Close and protect the open outer end of a drone's arm, a 40 mm aluminium tube. A motor housing sits on the tube: its underside is 20 mm above the tube's axis, and it stops 25 mm short of the tube's end. When the arm is folded for transport it hangs with this end about 14 mm above the ground, so it gets knocked on trailer floors and stones. Water, spray and sunlight are normal, and the closure never has to come off. Quantity: 1,800 a year.

It is a bumper as much as a lid, so I want a tough plastic that gives: PA6, injection-moulded in black, which pays at 1,800 a year for so simple a tool.

The cap goes over the tube, not into it, so that the plastic takes the knocks and not the aluminium edge. It reaches 24 mm along the tube. The motor housing would foul anything longer than 25, since the cap is wider than the tube.

The wall and floor are both about 2 mm, so it cools evenly. The bore opens from 40.3 mm at the floor to 40.8 at the rim, which frees the core and leaves room for glue. The outside tapers too, up to 45 mm at the rim, and the outer edge is rounded by 3.5 mm so that it slides off what it hits; that leaves 1.4 mm of plastic at the corner.

The part in CadQuery (millimetres):

```python
"""End cap. A bumper over the tube's end; its floor lies on z = 0."""

import cadquery as cq

TUBE_D = 40
GLUE_GAP = 0.15  # all round a bonded plug or socket
CAP_D, CAP_L, CAP_WALL = 45, 26, 2


def turned(outline):
    """A solid of revolution from (radius, height) corners."""
    return cq.Workplane("XZ").polyline(outline).close().revolve(360, (0, 0), (0, 1))


rim = CAP_WALL - CAP_L
cap = (
    turned([
        (0, CAP_WALL),
        (CAP_D / 2 - 0.4, CAP_WALL),
        (CAP_D / 2, rim),
        (TUBE_D / 2 + GLUE_GAP + 0.25, rim),
        (TUBE_D / 2 + GLUE_GAP, 0),
        (0, 0),
    ])
    .edges(">Z")
    .fillet(3.5)
)

result = cap
```
